A driver stands on a coated steel deck, often with wet shoes, and steps on from behind. The rearmost 111 mm of the deck needs a surface that grips.
- Datum: the middle of the deck's rearmost line; x forward, y to the side, in mm.
- The deck is 696 wide, with rear corners of radius 82.
- Its rear edge has a recess 44 deep: 90 wide at the bottom and 280 at the mouth, with radii of 150 and 130.
- Screw ends lie flush in the deck's surface, 50 before, behind and to each side of x 67, y ±278.
- The deck's edge is broken.
- The driver weighs up to 120 kg. The surface must not trip him, and is mopped daily.
- 60 a year.

The step from bare deck to grip surface has to be too low to trip on, so I use rubber sheet only 1 mm thick. It is glued down over its whole area, and so also covers the screw ends, except the foremost on each side. Smooth rubber gets slippery under wet shoes, because a film of water stays between sole and sheet. So I use a sheet with a fine moulded texture, sold as non-slip for wet floors: the water escapes into the texture, which is still fine enough to mop clean. The 1 mm is measured over the texture, so the step gets no higher.

The strip follows the deck's rear edge, recess included, but stays 3 mm inside it. The broken edge remains free, the glue has flat metal everywhere, and a shoe scraping over the edge doesn't catch the rubber first. This gives a piece 690 mm wide, 108 mm deep at the sides and 64 mm ahead of the recess.

Its front edge is a straight line across the deck. The rest of the outline is mostly curves and needs no tool if it is laser-cut, which suits 60 pieces a year.

CAD program (CadQuery, mm):

```python
"""Rear grip strip. x = 0 lies 425 ahead of the brief's datum, the deck's rearmost line; z = 0 is the deck's top."""

import cadquery as cq

DECK_X = (-425, -42)
DECK_HALF = 348
BARE_X = (-314, -160)
TAPE_T = 1  # over the rubber's fine non-slip texture, which is not drawn
INSET = 3


def both_sides(half):
    """A half outline and its mirror image in y."""
    return [(x, -y) for x, y in half] + list(reversed(half))


x0 = DECK_X[0]
x1 = BARE_X[0]

# the deck's rear corners: x, y, radius
corners = [(x0 + 44, 45, 150), (x0, 140, 130), (x0, DECK_HALF, 82)]

# the front edge lies ahead of x1 by the inset
half = [(x, y) for x, y, r in corners] + [(x1 + INSET, DECK_HALF)]
outline = cq.Wire.makePolygon([cq.Vector(x, y, 0) for x, y in both_sides(half)], close=True)
for x, y, r in corners:
    pair = [v for v in outline.Vertices() if abs(v.X - x) < 1e-4 and abs(abs(v.Y) - y) < 1e-4]
    outline = outline.fillet2D(r, pair)

result = cq.Workplane("XY").add(outline).toPending().offset2D(-INSET).extrude(TAPE_T)
```
